Index fingers work two long keys on the top edge of a game-pad controller, one left and one right. Each key has a single switch behind its middle, yet must click wherever it is pressed.

Datum: the switch plunger's tip, z outward along the plunger, x along the key.

- Plunger: 3.4 mm in diameter; 0.3 mm of travel at about 1.6 N.
- The controller's edge is curved here about a line at x −3.5, z −25.5. The key's face should follow it at 32.3 mm radius. The other side is its mirror image.
- Notch in the shell: 27.8 mm long, about 7 mm high.
- Inside, a rib stands at x ±14.65. Its inner face curves about the same line at about 27 mm radius, and the key may bear on it.
- The key must stay in if it comes off the plunger.
- 200,000 a year; one shape for both sides is preferred.

A guided slide this long would jam when pressed at one end, so I let the key rock. A curved flange, 1.2 mm thick, reaches 1.9 mm past each end of the body and lies less than 0.2 mm behind the shell's ribs. Pressed at one end, the key hinges on the rib at the other. The finger then has about twice the switch's leverage: some 0.85 N at the end works the 1.6 N switch. The same flange keeps the key in the shell.

The body is 26.8 × 6.2 mm at its face, which leaves play in the notch, and its edges are rounded at 1.4 mm. Upper and lower halves are alike, so turning the key end for end makes it fit the other side; one mould serves both.

ABS gives a stiff key and a firm push fit: a 3.35 mm bore on the top 2.6 mm of the plunger. The inside is hollowed behind a 1.3 mm face. The mould's parting follows the curved flange.

The part in build123d (millimetres):

```python
"""Shoulder button."""

import math
from build123d import *

PLUNGER_D = 3.4
PLUNGER_GRIP = 2.6
STEM_OUTSIDE = PLUNGER_D + 1.7
SHOULDER_L = 27
SHOULDER_H = 6.4
SHOULDER_R = 32.3
SHOULDER_CENTRE = (-3.5, 11.5)
SHOULDER_KEY_Y, SHOULDER_PLUNGER = 27.6, 9.4
SHOULDER_FLANGE_R = SHOULDER_R - 5.4
SHOULDER_EAR = 1.8


def post(d, tip, root, at=(0, 0), draft=0.6):
    """A round boss or core pin, d across at its tip, that widens toward its root."""
    length = abs(root - tip)
    return Solid.make_cone(d / 2, d / 2 + length * math.tan(math.radians(draft)), length, Plane((*at, tip), z_dir=(0, 0, root - tip)))


def rib(w, l, tip, root, at=(0, 0), draft=0.6):
    """An oblong rib, pad or pocket, w by l at its tip, that widens toward its root."""
    grow = 2 * abs(root - tip) * math.tan(math.radians(draft))
    return Solid.make_loft([Wire.make_rect(w + g, l + g, Plane((*at, z))) for z, g in ((tip, 0), (root, grow))], True)


def turned(points, radii=()):
    """A body of revolution about z through (r, z); radii rounds the corners at those places in the list."""
    with BuildPart(mode=Mode.PRIVATE) as part:
        with BuildSketch(Plane.XZ) as profile:
            Polygon(*points, align=None)
            for k, radius in radii:
                fillet(profile.vertices().sort_by_distance((*points[k], 0))[0], radius)
        revolve(profile.sketch, Axis.Z)
    return part.part.solid()


def plunger_socket(roof):
    """The bore of a button's stem: a push fit on the plunger, with a lead-in and a shoulder, cored on up to the roof. The button's flange keeps a loose one on."""
    r = PLUNGER_D / 2 - 0.025
    return turned([(0, roof), (1.3, roof), (1.4, 0), (r, 0), (r, 0.3 - PLUNGER_GRIP), (r + 0.2, -PLUNGER_GRIP), (0, -PLUNGER_GRIP)])


def shoulder_arc(r):
    """A drum about the centre of the shoulder's curve, in the button's frame: z along the plunger, from its tip."""
    return Solid.make_cylinder(r, 20, Plane((SHOULDER_CENTRE[0], -10, SHOULDER_CENTRE[1] - SHOULDER_KEY_Y - SHOULDER_PLUNGER), z_dir=(0, 1, 0)))


with BuildPart() as cap:
    add(rib(SHOULDER_L - 0.2, SHOULDER_H - 0.2, 8, -12))
    add(shoulder_arc(SHOULDER_R), mode=Mode.INTERSECT)
    fillet(cap.faces().filter_by(GeomType.CYLINDER)[0].edges(), 1.4)
    with BuildPart():
        add(rib(SHOULDER_L + 2 * SHOULDER_EAR, SHOULDER_H - 1, 8, -12))
        add(shoulder_arc(SHOULDER_FLANGE_R), mode=Mode.INTERSECT)
    add(shoulder_arc(SHOULDER_FLANGE_R - 1.2), mode=Mode.SUBTRACT)
    with BuildPart(mode=Mode.SUBTRACT):
        add(rib(SHOULDER_L - 2.6, SHOULDER_H - 2.4, 8, -12))
        add(shoulder_arc(SHOULDER_R - 1.3), mode=Mode.INTERSECT)
    add(Rot(Z=90) * post(STEM_OUTSIDE, -PLUNGER_GRIP, 5.6))
    add(plunger_socket(5), mode=Mode.SUBTRACT)

result = cap.part
```
